- The palm presses on this piece each time a pair of garden snips is squeezed. It must feel soft, stay put when wet and never peel.
- It belongs on the back of a coated aluminium handle, 14 mm wide over most of its length.
- Datum: the tool's pivot, x toward the tail, y toward the palm. The back is free for the grip from x = 49 to x = 117.
- The handle's inner face lies at y = 3.2 at x = 49, 5.5 at x = 73, 3.8 at x = 93 and -0.2 at x = 114. At least 1.5 mm of metal must remain above it.
- The grip may also pass through the handle's rear side wall.
- The hand presses with up to 200 N, centred at x = 85, and twists and drags along the handle.
- Sap, soil, rain and sweat.
- 50,000 a year.

Glue alone would start to peel at the ends, so the grip is moulded straight onto the handle and locked into it. The material is a thermoplastic elastomer, soft to the palm and quick to mould at this volume.

Over the middle of the grip the rubber stands about 4 mm above the seam. The back is rounded with a 4.6 mm radius along most of its length and runs flush into the metal, leaving no lip to catch.

Under this skin the rubber fills three long pockets, about 5 mm wide near the floor, one behind the other from x = 54 to 111. They resist drag and twist, and leave about 1.9 mm of metal above the inner face at the thinnest. Their walls open by 3° a side so that the casting's cores can draw.

That taper alone would let the rubber pull out. From each pocket a key, 4 mm long and 1.3 mm high, therefore runs out through the rear wall and holds the grip down. The grip's ends lie about 10 and 14 mm beyond the nearest key, so the coated handle must be primed before moulding to bond them too.

The model, in CadQuery:

```python
"""Upper grip."""

from math import cos, radians, sin, tan
import cadquery as cq

RAKE = 15  # the pockets and keys are given in axes turned by this about the pivot

HALF = 7
DRAFT = 1.5
CORE_DRAFT = 3
EDGE_R, UPPER_FACE = 0.8, 2.3
UPPER_SHANK = [(45, UPPER_FACE, 19.5, HALF, 1, 4.6), (49, 3.2, 18, HALF, 1.2, 4.6), (55, 4.1, 17.4, HALF, 1.5, 4.6), (63, 5, 17.3, HALF, 1.8, 4.6),
               (73, 5.5, 17, HALF, 2, 4.6), (83, 5.1, 16, HALF, 2, 4.6), (93, 3.8, 14.2, 6.9, 2, 4.6), (102, 2.1, 11.6, 6.6, 2, 4.6),
               (109, 0.6, 9, 6.1, 2, 4.5), (114, -0.2, 6.8, 5.4, 2, 4), (118, -0.2, 4.7, 4.2, 1.7, 2.7), (120.2, 0.3, 3.5, 2.8, 1.2, 1.7),
               (121.2, 1, 2.6, 1.4, 0.6, 0.8), (121.5, 1.5, 2.1, 0.5, 0.2, 0.3)]
UPPER_SEAM = [(49.3, 19), (51, 14.9), (53.7, 13.3), (62, 13.2), (74, 12.7), (86, 11.4), (98, 8.8), (107, 5.7), (112, 3.9), (114.8, 4.3), (116.6, 7.5)]
UPPER_POCKETS = [((54, -6), (69, -10)), ((70.5, -11), (85, -15.6)), ((86.5, -16.2), (108, -26.3))]
POCKET_W = 5.5
KEY_W = 4
KEY_H = 1.3
KEY_RISE = 0.4


def rounded(width, height, radius):
    return cq.Sketch().rect(width, height).vertices().fillet(radius)


def handle_section(x, inner, back, half, r_inner, r_back):
    """The front half of a handle's section: a flat side, round edges, draft to the parting."""
    lean = half * tan(radians(DRAFT))
    dy, dz = sin(radians(DRAFT)), cos(radians(DRAFT))
    # distance from each corner to the ends of its round
    t_inner, t_back = (r * tan(radians(90 - DRAFT) / 2) for r in (r_inner, r_back))
    return (
        cq.Workplane("YZ", origin=(x, 0, 0))
        .moveTo(inner, 0)
        .lineTo(inner + lean - t_inner * dy, half - t_inner * dz)
        .tangentArcPoint((inner + lean + t_inner, half), relative=False)
        .lineTo(back - lean - t_back, half)
        .tangentArcPoint((back - lean + t_back * dy, half - t_back * dz), relative=False)
        .lineTo(back, 0)
        .close()
        .val()
    )


def handle_body():
    """The handle's shank as one smooth body."""
    front = cq.Solid.makeLoft([handle_section(*row) for row in UPPER_SHANK])
    return cq.Workplane(obj=front).mirror("XY", union=True)


def grip_room():
    """All that lies on the grip's side of the seam."""
    return (
        cq.Workplane("XY")
        .spline(UPPER_SEAM)
        .lineTo(UPPER_SEAM[-1][0] + 1, 60)
        .lineTo(UPPER_SEAM[0][0] - 15, 60)
        .close()
        .extrude(4 * HALF, both=True)
    )


def grip_pocket(floor):
    """A core that hollows a handle from its back."""
    (x0, y0), (x1, y1) = floor
    grow = 2 * 15 * tan(radians(CORE_DRAFT))
    up = cq.Vector(y0 - y1, x1 - x0, 0)
    below = (
        cq.Workplane(cq.Plane(origin=(x0, y0, 0), xDir=(x1 - x0, y1 - y0, 0), normal=up))
        .rect(100, 100)
        .extrude(-40)
    )
    return (
        cq.Workplane("XZ", origin=((x0 + x1) / 2, (y0 + y1) / 2 + 20, 0))
        .placeSketch(rounded(x1 - x0 + grow, POCKET_W + grow, POCKET_W / 2))
        .extrude(27, taper=CORE_DRAFT)
        .cut(below)
        .faces(cq.selectors.DirectionMinMaxSelector(up, False))
        .edges()
        .fillet(EDGE_R)
        .rotate((0, 0, 0), (0, 0, 1), RAKE)
    )


def grip_key(floor):
    """A window from behind into a pocket."""
    (x0, y0), (x1, y1) = floor
    behind = cq.Plane(
        origin=((x0 + x1) / 2, (y0 + y1) / 2, 1 - POCKET_W / 2),
        xDir=(x0 - x1, y0 - y1, 0),
        normal=(0, 0, -1),
    )
    return (
        cq.Workplane(behind)
        .center(0, KEY_RISE + KEY_H / 2)
        .placeSketch(rounded(KEY_W, KEY_H, 0.5))
        .extrude(HALF, taper=-DRAFT)
        .rotate((0, 0, 0), (0, 0, 1), RAKE)
    )


def grip(pockets):
    pad = grip_room()
    for floor in pockets:
        pad = pad.union(grip_pocket(floor)).union(grip_key(floor))
    return pad.intersect(handle_body())


result = grip(UPPER_POCKETS)
```
